In each leg of a walking toy a link runs beside the leg from the body to the foot. Leg and link form a parallelogram, which keeps the sole flat on the floor.

- Upper pivot: a fixed plastic stub, 5 mm across. Lower pivot: a 3 mm steel pin, 170 mm below.
- The foot may pitch by less than 1° from play. The link is 16 mm from the leg's own pivots.
- Room along the pivots: 3.7 mm at the stub. Ribs in the leg steady the link against sideways bowing at 10, 45 and 125 mm below the upper pivot.
- Load: the toy's 5 N weight on one toe roller, 44 mm ahead of the ankle, pushes the link with 14 N.
- It swings 4.8° each way about once a second, without upkeep.
- 200,000 a year, two to a toy.

The link rubs on a pin at each end for its whole life, so acetal, which slides well dry, serves as link and bearing in one moulding. The bores are 5.1 and 3.1 mm. Play of 0.1 mm at each end allows 0.2/16 rad, or 0.7° of pitch.

A bar this long fails by bowing, not by crushing. At 4.4 × 3 mm it would bow sideways at about 9 N if it stood free over 170 mm, which is too little. The ribs cut the longest free length to 80 mm, and the limit rises to about 40 N against the 14 N load. Fore and aft the 4.4 mm width holds about 19 N even without help.

The thickness of 3 mm leaves running room at the stub. The eyes are wider than the bar, with 1.5 mm of material round the stub and 1.9 mm round the pin. Each bore is chamfered on both faces, so the link can go on with either face first.

The model, in FreeCAD:

```python
"""Leg link, drawn lying flat: the upper pivot is at the origin, "below" is toward -y, and the thickness runs along z.
HIP_Z and ANKLE_Z are the heights of its two pivots above the floor in the standing toy."""

import math
import FreeCAD as App
import Part
from FreeCAD import Vector

LEAD_IN = 0.4  # chamfer of eyes, bores and pins
HIP_Z = 195
ANKLE_Z = 25
LINK_T = 3
LINK_W = 4.4
STUB_D = 5
LINK_RUN = 0.1  # at the four corners of leg and link: 0.7 degrees of pitch while the weight is on the legs
ANKLE_PIN_D = 3
Z = Vector(0, 0, 1)


def mouth(at, way, d, lead=LEAD_IN):
    """The lead-in of a hole that starts at a point."""
    return Part.makeCone(d / 2 + lead + 0.1, d / 2 - 0.1, lead + 0.2, at - way * 0.1, way)


length = HIP_Z - ANKLE_Z
eyes = ((0, STUB_D + LINK_RUN, 1.5), (-length, ANKLE_PIN_D + LINK_RUN, 1.9))

# Outline: a round eye at each end, joined by the straight sides of the bar
x = LINK_W / 2
upper_r, lower_r = [bore / 2 + rim for _, bore, rim in eyes]
upper_y = -math.sqrt(upper_r**2 - x**2)
lower_y = -length + math.sqrt(lower_r**2 - x**2)
outline = Part.Wire([
    Part.Arc(Vector(x, upper_y, 0), Vector(0, upper_r, 0), Vector(-x, upper_y, 0)).toShape(),
    Part.LineSegment(Vector(-x, upper_y, 0), Vector(-x, lower_y, 0)).toShape(),
    Part.Arc(Vector(-x, lower_y, 0), Vector(0, -length - lower_r, 0), Vector(x, lower_y, 0)).toShape(),
    Part.LineSegment(Vector(x, lower_y, 0), Vector(x, upper_y, 0)).toShape(),
])
link = Part.Face(outline).extrude(Z * LINK_T)

for at, bore, _ in eyes:
    link = link.cut(Part.makeCylinder(bore / 2, LINK_T + 2, Vector(0, at, -1)))
    for z, way in ((0, Z), (LINK_T, Z * -1)):
        link = link.cut(mouth(Vector(0, at, z), way, bore))

result = link
Part.show(result)
```
